This is the coloured front of the bench section, and the first thing that a user sees. It covers the deck's front wall, 430 mm wide and 124 mm high, and no fastener may show. That wall has four 6 mm holes for M4 studs, 155 and 405 mm leftward and 27 and 97 mm upward from its lower right corner, seen from the front.

It also lets cooling air into the electrical bay behind, which gives off some 40 W by natural draught. We want at least 2,000 mm² open. Measured from the lower right corner, seen from the front, a felt filter lies against its back from 8.5 to 110.5 mm leftward and from 3 to 98 mm upward. All openings must stay within the felt, which is glued to the fascia. A slotted steel grille behind the felt keeps fingers out. Knocks from chairs and trolleys are the only load. We build 40 a year.

A flat plate of DC01 steel does this job: laser cut, then powder coated. It is 2 mm thick, to take knocks and to carry weld studs on its back with little mark on the face. So the front has no screw holes.

The air openings are three slanted stripes in the lower right corner, cut at 43°. The first is a triangle 44 mm long at its base; the other two are bands, each 13 mm wide along the lower edge. Together they open about 2,700 mm², above the 2,000 asked for. The triangle would admit a finger, but the grille behind takes care of that.

The stripes run from 11 to 105 mm from the right edge and from 5 to 93 mm up. At least 2 mm of plate therefore remains all round for gluing the felt. The outline matches the deck's front wall, with corners of R1.5.

The model, in OpenSCAD:

```openscad
/*
Fascia, seen from the front: x to the right, y up, z toward the user.

The origin is the middle of its back; the brief measures from the lower right corner.
*/

$fn = 96;

PLATE = 2;
TOP_Z = 852;
DECK_Z = 976;
DECK_X0 = -8;
DECK_X1 = 422;
DECK_W = DECK_X1 - DECK_X0;
DECK_H = DECK_Z - TOP_Z;
CORNER_R = 1.5;
STRIPE_CORNER = [DECK_W / 2 - 11, 5 - DECK_H / 2];  // air slots of the electrical bay
STRIPE_LEAN = 43;
STRIPES = [[0, 44], [57, 70], [81, 94]];  // measured along the lower edge

module rounded_rectangle(w, h, r) {
    offset(r = r)
        square([w - 2 * r, h - 2 * r], center = true);
}

module stripe(near, far) {
    rise = tan(STRIPE_LEAN);
    translate(STRIPE_CORNER)
        polygon([
            [-far, 0],
            [-near, 0],
            if (near > 0) [0, near * rise],
            [0, far * rise]
        ]);
}

linear_extrude(height = PLATE)
    difference() {
        rounded_rectangle(DECK_W, DECK_H, CORNER_R);
        for (s = STRIPES)
            stripe(s[0], s[1]);
    }
```
